The oil filler of a floor-standing vacuum pump needs a closure that also carries the exhaust pressure gauge.

It screws into the aluminium service cover. The thread is M24 x 1.5, tapped 16 mm deep, behind a seat 33 mm across that is sunk 1.5 mm into the casting. A copper ring, 24 x 29 x 2 mm, lies on the seat.

The gauge comes from outside on the same axis. Its G 1/4 stem is 11 mm long and ends in a 5 mm pilot, 2 mm long. A copper washer, 5.2 x 9.5 x 1.5 mm, seals round the pilot at the stem's end. The gauge must see the tank's pressure.

Inside are oil mist at up to 105 °C and 0.6 bar. The mechanic opens the filler with a spanner at every oil change and leaves the gauge on. We need 400 a year.

The load is small: 0.06 MPa x 452 mm² = 27 N on the M24 thread. Aluminium 6061 bar is strong enough, cuts fast and expands like the cover. The plug is turned and threaded, then milled for the spanner.

The 32 mm head covers the 29 mm ring and fits the 33 mm seat. Its flats, 30 mm across, start 3 mm above the underside, so the spanner stays clear of the casting. Below the head are 15 mm; with the ring in place 13 mm enter the 16 mm thread. An undercut of 21.6 mm lets the threading tool run out.

The gauge socket is 12 mm deep. Stem and washer together take 12.5 mm, so the gauge's hexagon stays 0.5 mm off the head and the washer does the sealing. A 5.5 mm hole leads the pressure up and takes the 5 mm pilot.

CAD program (CadQuery, mm):

```python
"""Fill plug."""

from math import cos, radians
import cadquery as cq

PLUG_D, PLUG_HEAD, PLUG_L = 32, 14, 15
PLUG_FLATS, PLUG_COLLAR, PLUG_RELIEF = 30, 3, (21.6, -3)
GAUGE_FLOOR = 2
GAUGE_RELIEF = (13.5, 3)
GAUGE_WAY = 5.5
FILL_THREAD = 24
GAUGE_DRILL, GAUGE_THREAD, GAUGE_TAPPED = 11.8, 13.16, 9.9  # G 1/4

d = FILL_THREAD
relief_d, relief_z = PLUG_RELIEF
plug = (
    cq.Workplane("XZ")
    .polyline([
        (0, -PLUG_L),
        (d / 2 - 1, -PLUG_L),
        (d / 2, 1 - PLUG_L),
        (d / 2, relief_z),
        (relief_d / 2, relief_z),
        (relief_d / 2, 0),
        (PLUG_D / 2, 0),
        (PLUG_D / 2, PLUG_HEAD - 2),
        (PLUG_D / 2 - 2, PLUG_HEAD),
        (0, PLUG_HEAD),
    ])
    .close()
    .revolve(360, (0, 0, 0), (0, 1, 0))
)

# spanner flats
flats = (
    cq.Workplane("XY", origin=(0, 0, PLUG_COLLAR))
    .circle(PLUG_D)
    .polygon(6, PLUG_FLATS / cos(radians(30)))
    .extrude(PLUG_HEAD)
)
plug = plug.cut(flats)

plug = (
    plug.faces(">Z").workplane(origin=(0, 0, 0))
    .hole(GAUGE_DRILL, PLUG_HEAD - GAUGE_FLOOR)
    .faces(">Z").workplane(origin=(0, 0, 0))
    .hole(GAUGE_THREAD, GAUGE_TAPPED)
)
relief = (
    cq.Workplane("XY", origin=(0, 0, GAUGE_FLOOR))
    .circle(GAUGE_RELIEF[0] / 2)
    .extrude(GAUGE_RELIEF[1])
)
plug = plug.cut(relief)
plug = plug.faces(">Z").workplane(origin=(0, 0, 0)).hole(GAUGE_WAY)

result = plug
```
